Gear wheel for a quadcopter's rotor drive, 400,000 a year. It turns the rotor shaft at 60:11 reduction and passes the rotor's lift to a thrust washer.

Datum: the shaft's lower end, heights upward.

- Shaft: steel, knurled to 1.8 mm from 0 to 5.2 mm; the wheel must never slip or come off.
- Washer: 5 mm across, 2.2 mm bore, resting on the wheel at 5.2 mm.
- Pinion: nylon, 11 teeth, module 0.3, 20° pressure angle, profile shift +0.3, at 10.68 mm centres, from 2.9 to 5.6 mm.
- A fixed wall stands at 9.85 mm radius.

Running torque is 4.2 mN m at 6,600 rpm, and 12.7 mN m when a blade is blocked. Lift is 0.42 N upward. There is no grease, and some dust gets in. Keep the wheel light.

Without grease, the wheel needs a plastic that slides well on nylon. Acetal does, and it moulds small teeth accurately. The wheel has 60 teeth of module 0.3 with a profile shift of −0.3 to match the pinion. It measures 18.4 mm over the tips and clears the fixed wall by 0.6 mm.

The teeth are 1.9 mm wide, from 2.8 to 4.7 mm, and overlap the pinion by 1.8 mm. A blocked blade loads them with 12.7 / 9 = 1.4 N.

The hub is about 4.2 mm across and runs the full 5.2 mm, for grip on the knurl and to meet the washer. Its 1.72 mm bore is 0.08 mm tight, with a chamfer at the top. Between hub and rim the wheel is only a 0.9 mm web with six 3 mm holes, which saves mass.

CAD program (CadQuery, mm):

```python
"""Main gear."""

import math
import cadquery as cq

DRAFT = 0.6
MODULE = 0.3
GEAR_TEETH = 60
SHIFT = 0.3
BACKLASH = 0.07
GEAR_HUB_D = 4.2
GEAR_HUB = 5.2
GEAR_FACE, GEAR_WIDE, GEAR_WEB, GEAR_RIM_R = 4.7, 1.9, 0.9, 7.6
GEAR_HOLE_D, GEAR_HOLE_R, GEAR_HOLES = 3, 4.9, 6
KNURL_D = 1.8
GEAR_TIGHT = 0.08


def polar(r, angle):
    return r * math.cos(math.radians(angle)), r * math.sin(math.radians(angle))


def pin(d, root, tip, draft=DRAFT):
    """A round boss or core pin, d across at its tip and thicker toward its root."""
    grow = abs(tip - root) * math.tan(math.radians(draft))
    direction = cq.Vector(0, 0, tip - root)
    return cq.Solid.makeCone(d / 2 + grow, d / 2, abs(tip - root), cq.Vector(0, 0, root), direction)


def gear_outline(plane, teeth, shift):
    """Involute teeth of 20 degrees, with one tooth on +x."""
    pressure, pitch_r = math.radians(20), MODULE * teeth / 2
    base_r, root_r, tip_r = pitch_r * math.cos(pressure), pitch_r + MODULE * (shift - 1.25), pitch_r + MODULE * (shift + 1)
    involute = lambda a: math.tan(a) - a
    half = (MODULE * (math.pi / 2 + 2 * shift * math.tan(pressure)) - BACKLASH / 2) / (2 * pitch_r) + involute(pressure)
    # the root circle lies outside the base circle, so the flanks start at the root
    radii = (root_r, (root_r + tip_r) / 2, tip_r)
    flank = [(r, math.degrees(half - involute(math.acos(base_r / r)))) for r in radii]
    outline = plane.moveTo(*polar(root_r, -flank[0][1]))
    for k in range(teeth):
        middle, step = k * 360 / teeth, 360 / teeth
        rise, fall = [polar(r, middle - a) for r, a in flank], [polar(r, middle + a) for r, a in flank[::-1]]
        outline = outline.threePointArc(rise[1], rise[2]).lineTo(*fall[0]).threePointArc(fall[1], fall[2])
        if k < teeth - 1:
            outline = outline.lineTo(*polar(root_r, middle + step - flank[0][1]))
    return outline.close()


gear = (
    gear_outline(cq.Workplane("XY", origin=(0, 0, GEAR_FACE)), GEAR_TEETH, -SHIFT)
    .polarArray(GEAR_HOLE_R, 0, 360, GEAR_HOLES)
    .circle(GEAR_HOLE_D / 2)
    .extrude(-GEAR_WIDE)
    .cut(cq.Workplane(obj=pin(2 * GEAR_RIM_R, 0, GEAR_FACE - GEAR_WEB)))
    .union(cq.Workplane(obj=pin(GEAR_HUB_D, GEAR_HUB, 0)))
)

bore_d = KNURL_D - GEAR_TIGHT
result = (
    gear.faces(">Z")
    .workplane(origin=(0, 0, GEAR_HUB))
    .cskHole(bore_d, bore_d + 2 * 0.2, 90)
)
```
